- Closes the open end of a robot arm's housing and keeps dust and wiping water from the electronics.
- Datum: the housing's flat rim, 115 across.
- Three M3 threads lie on a radius of 50, at 90°, 210° and 330°. Each starts in a recess 6 across and 2 deep, which holds an O-ring 3.5 × 1 to be squeezed to 0.8.
- A soft foam cord stands 0.7 out of a groove in the rim, at radius 55.25.
- Inside, at 180°, a metal bar 20 wide rises 2.5 above the rim out to radius 53; its screw heads rise 4.15, within radius 52.
- People lean on it and bump it. Nothing may stand out to catch a sleeve.
- 800 a year, removed for service.

Eight hundred a year carry a simple mould, and PC-ABS takes knocks. The cap is 7 high and narrows from 115 to 111, with its top edge rounded by 0.8.

The top is 2.5 thick, which puts the ceiling 4.5 above the rim and 0.35 over the screw heads inside. The side wall is 3.2 wide at its foot, so it covers the foam cord.

Three pillars carry the screws straight down to the rim, so tightening does not bend the top. Each ends in a spigot 1.2 long. In the 2 mm recess that leaves 0.8 for the O-ring, as asked. The screw seats lie 4.5 below the top, which sinks an M3 cap head by 1.5. The side wall, pillars, spigots and screw recesses all have draft.

The part in build123d (millimetres):

```python
"""Large cap."""

import math
from build123d import *

COVER_WALL = 2.5
RING_W = 15  # gap ring, and the spigot under it
CAP_H, CAP_SEAT, CAP_SPIGOT = 7, 2.5, 1.2
CAP_ANGLES = (90, 210, 330)  # cap screws and board screws, from the branch
BEARING_W = 7
SEAL_W = 4
STANDOFF_H = 8
PCB = 1.6
CARRIER_H = 13
OUTPUT_END = 8.5
CLEAR = {2.5: 2.9, 3: 3.4, 4: 4.5, 5: 5.5, 6: 6.6, 8: 9}  # ISO 273


class Joint:
    """A joint's sizes. z runs from the housing's output face toward its cap, x along its branch."""

    def __init__(s):
        s.rim_z = s.length - CAP_H
        s.branch_end = s.reach - RING_W
        s.plate_z = s.seat_z - 2 * s.flange_t  # front plate, then the motor housing's flange
        s.spline_z = s.plate_z - s.spline_w
        s.cup_z = 1 + s.roller_w
        s.front_z = s.plate_z + 1.5 + SEAL_W  # front rotor bearing
        s.stack_end = s.stack_z + s.stack_l
        s.rear_z = s.stack_end + s.winding + 1  # rear rotor bearing
        s.brake_z = s.rear_z + BEARING_W + 2
        s.back_z = s.brake_z + s.brake_l
        s.head_z = s.back_z + STANDOFF_H
        s.board_z = s.head_z + PCB + CARRIER_H
        s.tail_z = s.head_z + OUTPUT_END
        s.cam_z = s.spline_z + 0.5 - s.cam_seal_w  # the wave generator's nose, which holds the inner seal
        s.plate_r = s.gear_r - 1.5
        s.dowel_r = (s.socket_r + s.rim_r) / 2
        s.window_w = s.roller_r - s.boss_r - 0.5
        s.beam_r = s.roller_r - s.window_w / 2
        s.cap_boss_r = s.cap_screw_r + 0.5
        s.groove_r = s.top_r - 2.25
        s.branch = Plane((s.reach, 0, s.centre), x_dir=(0, 0, 1), z_dir=(1, 0, 0)).location  # output face of the joint in its socket


class Large(Joint):
    name = "Large"
    r, top_r, cap_r, length, straight = 62, 57.5, 55.5, 173, 20
    branch_r, centre, reach = 60, 65, 89
    cap_screw_r = 50
    tube_r, collar_l = 50, 22
    spigot_r, socket_r, socket_h, link_n, link_m, link_l, link_z = 52, 46, 13, 20, 5, 12, -7.5  # the socket, and its radial screws under the gap ring
    rim_r, land_r, web_z, beam_w, rim_pcd, rim_n, rim_m, rim_l = 39.5, 39, -4.5, 9, 70, 12, 5, 14  # torque sensor
    gear_r, gear_pcd, gear_n, gear_m, gear_l, pin_l, cartridge_l = 56, 101, 12, 5, 60, 50, 45  # size 32
    seat_z, seat_l, seat_r, flange_t = 54, 10, 45.5, 4
    roller_r, roller_w, race_r = 31, 13, 40.5
    pitch_r, spline_w, spline_t, spline_r, spacer_r = 40.5, 16, 6, 44.5, 45
    nose_r, boss_r, boss_t, hub_pcd, hub_n, hub_m, hub_l = 14, 26, 4, 42, 12, 6, 14
    bore_r, shaft_r, hole_r, cam_seal_w = 9, 11, 12, 4  # cable bore, output shaft, the rotor shaft's bore and the seal between the two
    cam_r, lip_r, journal_r, magnet_r, tail_r, flat = 14, 14.5, 15, 16.5, 14, 0.8  # rotor shaft
    bearing_r, seal_r = 21, 19  # 6806
    stator_r, rotor_r, sleeve_r, stack_z, stack_l, winding, lead_r = 42.5, 26, 44.5, 61, 20, 6, 37
    brake_r, brake_l, brake_pcd, brake_screw = 39, 17, 70, 20


LARGE = Large()


def polar(r, angle, z=0):
    return Vector(r * math.cos(math.radians(angle)), r * math.sin(math.radians(angle)), z)


def chamfered(points):
    """A closed outline of (r, z); a third number chamfers that corner."""
    out = []
    for k, p in enumerate(points):
        near = (points[k - 1], points[(k + 1) % len(points)]) if len(p) == 3 else ()
        out += [tuple(p[i] + (q[i] - p[i]) * p[2] / math.dist(p[:2], q[:2]) for i in (0, 1)) for q in near] or [p]
    return out


def half_section(points):
    with BuildSketch(Plane.XZ) as sketch:
        with BuildLine():
            Polyline(*chamfered(points), close=True)
        make_face()
    return sketch.sketch


j = LARGE

ceiling = CAP_H - COVER_WALL
with BuildPart() as part:
    revolve(half_section([(0, 0), (j.top_r, 0), (j.top_r - 0.05, 1.5), (j.cap_r, CAP_H), (0, CAP_H)]), Axis.Z)
    fillet(part.edges().sort_by(Axis.Z)[-1], 0.8)
    revolve(half_section([(0, 0), (j.top_r - 3.2, 0), (j.top_r - 4.5, ceiling, 0.8), (0, ceiling)]), Axis.Z, mode=Mode.SUBTRACT)
    with Locations(*(polar(j.cap_screw_r, a) for a in CAP_ANGLES)):
        Cone(4.4, 4.6, ceiling + 0.5, align=(Align.CENTER, Align.CENTER, Align.MIN))
        Cone(2.7, 2.8, CAP_SPIGOT, align=(Align.CENTER, Align.CENTER, Align.MAX))
        Cylinder(CLEAR[3] / 2, 2 * CAP_H, mode=Mode.SUBTRACT)
    with Locations(*(polar(j.cap_screw_r, a, CAP_SEAT) for a in CAP_ANGLES)):
        Cone(2.95, 3.05, CAP_H - CAP_SEAT, align=(Align.CENTER, Align.CENTER, Align.MIN), mode=Mode.SUBTRACT)

result = part.part
```
